- Holds and drives a 14 mm drill in a Morse taper 1 spindle socket (DIN 228 form B, ISO 296).
- All positions run backward from the front face, where it meets the drill's coaxial cutting body: high-speed steel, round, 13.2 mm across.
- Socket: gauge line at 9 mm, 12.065 mm across there; the diameter falls by 0.04988 mm per mm. The cone starts at 5.5 mm, outside the socket.
- Tang end at 71 mm. The tang is 5.2 h13 thick, at most 8.7 mm across and at most 13.5 mm long with its run-out.
- A drift driven through the spindle's cross slot pushes on the tang's end to release it.
- Thrust 3,000 N with 15 N m. If the cone slips, the tang takes all the torque.
- The cone must be true to the cutting body within 0.1 mm.
- Splashed with cutting oil; stored oiled.
- Yearly need: 5,000.

This piece never cuts, so it needs toughness, not hot hardness: C45 at 30 to 45 HRC, butt welded to the body over the full 13.2 mm face. Turning and grinding the cone after welding, on a centre hole in the tang's end, makes it true to the body even if the weld is slightly offset.

The tang has two milled flats, 5.1 mm apart on an 8.6 mm diameter, each size 0.1 mm inside its limit. With the cone slipping, it sees about 300 MPa in shear, against roughly 430 at yield. The flats rise to the cone through a 5 mm radius and a 30 degree slope, which avoids a sharp root and uses the full 13.5 mm.

Behind the cone the diameter steps down, so the grinding wheel can run out. The end is crowned by 8 degrees for the drift. The centre hole's 3.35 mm mouth leaves 0.9 mm to each flat.

The part in build123d (millimetres):

```python
"""Shank. It lies along X, measured backward from the drill's tip: the front face is at x = 118, the tang's end at 189."""

from math import radians, tan
from build123d import *

DIAMETER = 14
LENGTH = 189
NECK_D = 13.2
STEP_CHAMFER = 0.4
WELD_AT = 118
R = DIAMETER / 2
GAUGE_D = 12.065
TAPER = 0.04988
GAUGE_AT = LENGTH - 62
NECK_END = GAUGE_AT - 3.5  # the taper goes on outside the socket, so that it can seat deeper in a worn one
TAPER_END = 178
TAPER_STEP = 0.15
TANG_START = 180
TANG_D = 8.6
TANG_THICKNESS = 5.1
TANG_LENGTH = 13.5
TANG_SLOPE = 30
TANG_ROOT = 5
END_SLOPE = 8  # the crown that the drift bears on
END_CHAMFER = 0.4
CENTRE_D, CENTRE_MOUTH, CENTRE_DEPTH, CENTRE_ANGLE = 1.6, 3.35, 3.5, 60  # centre hole DIN 332 form A


def taper_radius(x):
    return (GAUGE_D - TAPER * (x - GAUGE_AT)) / 2


def shank_outline():
    """(x, radius) from the weld to the centre hole's mouth."""
    rim = LENGTH - (TANG_D / 2 - END_CHAMFER - CENTRE_MOUTH / 2) * tan(radians(END_SLOPE))
    return [(WELD_AT, NECK_D / 2), (NECK_END - STEP_CHAMFER, NECK_D / 2), (NECK_END, taper_radius(NECK_END)),
            (TAPER_END, taper_radius(TAPER_END)), (TAPER_END + TAPER_STEP, taper_radius(TAPER_END) - TAPER_STEP),
            (TANG_START, TANG_D / 2), (rim - END_CHAMFER, TANG_D / 2), (rim, TANG_D / 2 - END_CHAMFER), (LENGTH, CENTRE_MOUTH / 2)]


def tang_slope_at(height):
    """The x at which the slope down to a flat of the tang has that height."""
    start = LENGTH - TANG_LENGTH
    return start + (taper_radius(start) - height) / tan(radians(TANG_SLOPE))


flat = TANG_THICKNESS / 2
with BuildPart() as shank:
    with BuildSketch():
        Polygon((WELD_AT, 0), (LENGTH, 0), *reversed(shank_outline()), align=None)
    revolve(axis=Axis.X)
    with BuildSketch(Plane.XZ) as flats:
        Polygon((tang_slope_at(R), R), (tang_slope_at(flat), flat), (LENGTH + 1, flat), (LENGTH + 1, R), align=None)
        fillet(flats.vertices().sort_by(Axis.X)[1], TANG_ROOT)
        mirror(about=Plane.XZ)
    extrude(amount=R, both=True, mode=Mode.SUBTRACT)
    with Locations(Plane.YZ.offset(LENGTH)):
        CounterSinkHole(CENTRE_D / 2, CENTRE_MOUTH / 2, CENTRE_DEPTH, CENTRE_ANGLE)

result = shank.part
```
